This handwheel strokes the jig grinder's quill through a rack, 80.1 mm a turn. It also swings to and fro with the automatic stroke, so keep it light.

Lengths run outward from the hub's inner end face:
- The face bears on the floor of a dial's recess, 56 mm in diameter and 16 mm deep.
- Shaft: 20 mm to 31 mm, then an M16 thread. Its 6 mm key lies from 1 to 29 mm and stands 2.5 mm out.
- A 54 mm round nut clamps the hub.
- A lever's ball in the wheel's sweep reaches out to 30 mm.
- The cabinet behind limits the radius to 225 mm.

Worst load, without air: the yoke's 427 N on a pinion of 12.75 mm pitch radius, 5.4 N m. This may take 60 N at the rim. Fine feeds of 0.5 mm must be easy. Dry workshop. 120 a year.

Light weight and a dished shape with spokes point to a sand casting in aluminium A356, painted black.

- **Rim.** It is 256 mm in diameter and 23 mm thick. At its middle, the worst lift takes 5,440 / 116.5 = 47 N. A 0.5 mm feed is π x 256 x 0.5 / 80.1 = 5 mm at the rim. Twenty-four bumps inside the rim give the fingers hold.
- **Dish.** The rim's middle stands 90 mm out from the hub's end, so its back passes the lever's ball with 48 mm to spare. 
- **Hub.** It is 36 mm long, 5 mm more than the shaft's seat, so the nut clamps it. Its first 17.5 mm are at most 53 mm in diameter and enter the dial's recess. The four spokes are cut back to 57 mm round the nut.
- **Keyway.** On 22 mm of straight key, 5,440 / 10 / (2.5 x 22) = 10 MPa, low for this alloy.

The part in CadQuery (millimetres):

```python
"""Feed handwheel. Z runs outward along the shaft; the hub's inner end face lies at z = 148."""

import math
import cadquery as cq

JOURNAL_D = 20
HANDWHEEL_KEY = (6, 28, 3.5, 2.8)
HANDWHEEL_RIM = 23
FEED_WHEEL_D = 256
FEED_WHEEL_X = 238
FEED_HUB_Z = (148, 184)
FEED_SPOKES = range(14, 360, 90)
FEED_SPOKE = [(22, 175, 30, 16), (55, 195, 24, 15), (90, 222, 22, 14), (115, FEED_WHEEL_X - 1, 28, 12)]


def polar(r, a):
    return (r * math.cos(math.radians(a)), r * math.sin(math.radians(a)))


def outline(points):
    """A sketch through corners (u, v) or (u, v, radius)."""
    corners = [p[:2] for p in points]
    sketch = cq.Sketch().polygon(corners + corners[:1])
    for u, v, r in (p for p in points if len(p) > 2):
        sketch = sketch.reset().vertices(cq.selectors.NearestToPointSelector((u, v, 0))).fillet(r)
    return sketch.reset()


def turned(points):
    """A profile (r, z) or (r, z, radius) revolved about Z."""
    return cq.Workplane("XZ").placeSketch(outline(points)).revolve(360, (0, 0, 0), (0, 1, 0))


def keyed_bore(d, key, zs):
    bore = turned([(0, zs[0]), (d / 2 + 0.5, zs[0]), (d / 2, zs[0] + 0.5), (d / 2, zs[1] - 0.5), (d / 2 + 0.5, zs[1]), (0, zs[1])])
    keyway = cq.Workplane("XY", origin=(0, 0, zs[0])).box(
        d / 2 + key[3], key[0], zs[1] - zs[0], centered=(False, True, False)
    )
    return bore, keyway


def oval_spoke(rows):
    """A spoke of oval section through rows (r, z, width, thickness)."""
    return cq.Solid.makeLoft(
        [
            cq.Wire.makeEllipse(w / 2, t / 2, cq.Vector(r, 0, z), cq.Vector(1, 0, 0), cq.Vector(0, 1, 0))
            for r, z, w, t in rows
        ]
    )


def rim(d, thick, z):
    r0, r1 = d / 2 - thick, d / 2
    z0, z1 = z - thick / 2, z + thick / 2
    r = thick / 2 - 0.25
    return turned([(r0, z0, r), (r1, z0, r), (r1, z1, r), (r0, z1, r)]).rotate((0, 0, 0), (0, 0, 1), 55)


def feed_handwheel_casting():
    back, front = FEED_HUB_Z
    part = turned([(0, back), (26, back), (26.5, back + 17.5, 1), (37.5, back + 17.5, 2), (38, front, 4), (0, front)])
    part = part.union(rim(FEED_WHEEL_D, HANDWHEEL_RIM, FEED_WHEEL_X))

    spoke = cq.Workplane(obj=oval_spoke(FEED_SPOKE))
    for angle in FEED_SPOKES:
        part = part.union(spoke.rotate((0, 0, 0), (0, 0, 1), angle))

    # finger grips
    grips = (
        cq.Workplane("XY", origin=(0, 0, FEED_WHEEL_X))
        .pushPoints([polar(FEED_WHEEL_D / 2 - 18, angle + 90 * j / 7) for angle in FEED_SPOKES for j in range(1, 7)])
        .sphere(8)
    )
    part = part.union(grips)

    return part.cut(cq.Workplane("XY", origin=(0, 0, front)).circle(57 / 2).extrude(FEED_WHEEL_X - front))


bore, keyway = keyed_bore(JOURNAL_D, HANDWHEEL_KEY, FEED_HUB_Z)  # keyed hub 20

result = feed_handwheel_casting().cut(bore).cut(keyway)
```
